- Tells the switchgear cell whether its breaker is open or closed: it carries a pin that works a switch fork in the cell.
- Datum: the axis of the breaker's jackshaft, Ø29.94, whose plain end stands 15.5 mm out of the housing's right side. The shaft may be drilled.
- The switch pin, Ø22, has a Ø15.96 spigot. Its axis lies 46 mm from the datum, and its shoulder is level with the shaft's end.
- With the breaker open, the pin stands toward the front, 25° above horizontal. Closing swings it down by 42°.
- The angle on the shaft must not shift, or the cell would read a wrong position.
- It must come off, since the housing's side is fitted over the shaft first.
- Indoor air. 600 a year.

What matters here is the angle, so the crank is cross-pinned to the shaft. A clamp relies on friction and could creep under repeated 42° swings. A Ø6 hole runs through crank and shaft, square to the arm, and the pin can be driven out again.

The body is a plain block, 86 x 45 x 13 mm, milled from S235 flat bar and zinc plated. Its 13 mm thickness uses the 15.5 mm of shaft and leaves 2.5 mm to the housing. It also leaves 3.5 mm of steel on each side of the cross hole.

The Ø30 bore has 7.5 mm of steel beside it. The switch pin's spigot sits in a Ø16 hole at 46 mm. An M6 thread enters from the end of the arm, through 8 mm of steel, for a set screw that holds the spigot.

The model, in FreeCAD:

```python
"""Cell crank. On the jackshaft's end; its pin works the cell's mechanism-operated switch.

The jackshaft's axis is z, pointing away from the housing; z = 0 is the face toward the housing.
The arm runs along x. RIGHT and BACK are the model's x and y, not the breaker's right and back."""

import FreeCAD as App
import Part
from FreeCAD import Vector

RIGHT = Vector(1, 0, 0)
BACK = Vector(0, 1, 0)
JACK_D = 30
CELL_CRANK_T = 13
CELL_CRANK_R = 46

crank = Part.makeBox(CELL_CRANK_R + 16 + 24, 45, CELL_CRANK_T, Vector(-24, -22.5, 0))
corners = [e for e in crank.Edges if abs(e.Length - CELL_CRANK_T) < 1e-6]
crank = crank.makeFillet(1, corners)

holes = [
    Part.makeCylinder(JACK_D / 2, CELL_CRANK_T + 2, Vector(0, 0, -1)),
    Part.makeCylinder(16 / 2, CELL_CRANK_T + 2, Vector(CELL_CRANK_R, 0, -1)),
    Part.makeCylinder(6 / 2, 50, Vector(0, -25, CELL_CRANK_T / 2), BACK),
    Part.makeCylinder(6 / 2, 16, Vector(CELL_CRANK_R, 0, CELL_CRANK_T / 2), RIGHT),
]
for hole in holes:
    crank = crank.cut(hole)

result = crank
Part.show(result)
```
